- Closes the underside of a small bench box that holds pneumatic valves and a circuit board.
- Datum: centre of the floor's underside; x across, y along, z up.
- The cover is an upturned tray of 1.2 mm stainless, inside 117.6 x 233.6. Its lower edge is at z = 0 and the inside of its top at 87.8.
- The cover's ends have 3.4 holes at x = ±46, z = 67, for M3 x 6 screws from outside.
- Inside, the circuit board reaches to y = -114.
- Four rubber feet, 16 across, are stuck on underneath at (±45, ±100).
- The box weighs about 2 kg. For service the floor must come away with no wire or tube on it.
- Solvent spills on the bench.
- 40 a year.

The floor carries nothing inside, so it can be a plain U of sheet that drops out when four screws are drawn. I use 1.2 mm 304, like the cover: it needs no paint where solvent runs along the bench, and the feet stick to it.

The ends fold up to 75, which puts 8 of sheet above the screw line at 67 and stays clear of the cover's top. Over the outside of the ends it measures 233.6, so they lie against the cover's ends and the screws pull sheet to sheet. Across, it is 117 wide, 0.3 free on each side, so it slides in. The inner faces, at y = ±115.6, clear the board by 1.6.

The M3 screws need more thread than 1.2 mm offers, so each end has two 4.2 holes for pressed-in clinch nuts. The long sides need no flange, as the cover's walls close them. The cut edges are still sharp as drawn: the model rounds only the bends, and a hand meets the edges whenever the floor comes out. A break of 0.3 all round, on both faces of the sheet, must be added before the floor is made.

The model, in CadQuery:

```python
"""Box floor."""

import cadquery as cq

CLINCH = {3: (4.2, 6.3, 1.5), 4: (5.4, 7.9, 2), 5: (6.4, 8.7, 2)}  # shank, body, height
BOX_W = 120
BOX_L = 236
BOX_Z0 = 8
BOX_T = 1.2
BOX_SCREW_X, BOX_SCREW_Z = 46, 75

half, top = BOX_L / 2 - BOX_T, BOX_SCREW_Z - BOX_Z0 + 8
width = 2 * (BOX_W / 2 - BOX_T - 0.3)

# The space between the upturned ends, with the inside radius of the bends
inside = (
    cq.Workplane("XY", origin=(0, 0, BOX_T))
    .box(width, 2 * (half - BOX_T), top - BOX_T, centered=(True, True, False))
    .edges("|X and <Z")
    .fillet(BOX_T)
)

# Screw holes through both ends
holes = (
    cq.Workplane("XZ")
    .pushPoints([(x, BOX_SCREW_Z - BOX_Z0) for x in (-BOX_SCREW_X, BOX_SCREW_X)])
    .circle(CLINCH[3][0] / 2)
    .extrude(BOX_L / 2, both=True)
)

result = (
    cq.Workplane("XY")
    .box(width, 2 * half, top, centered=(True, True, False))
    .edges("|X and <Z")
    .fillet(2 * BOX_T)
    .cut(inside)
    .cut(holes)
)
```
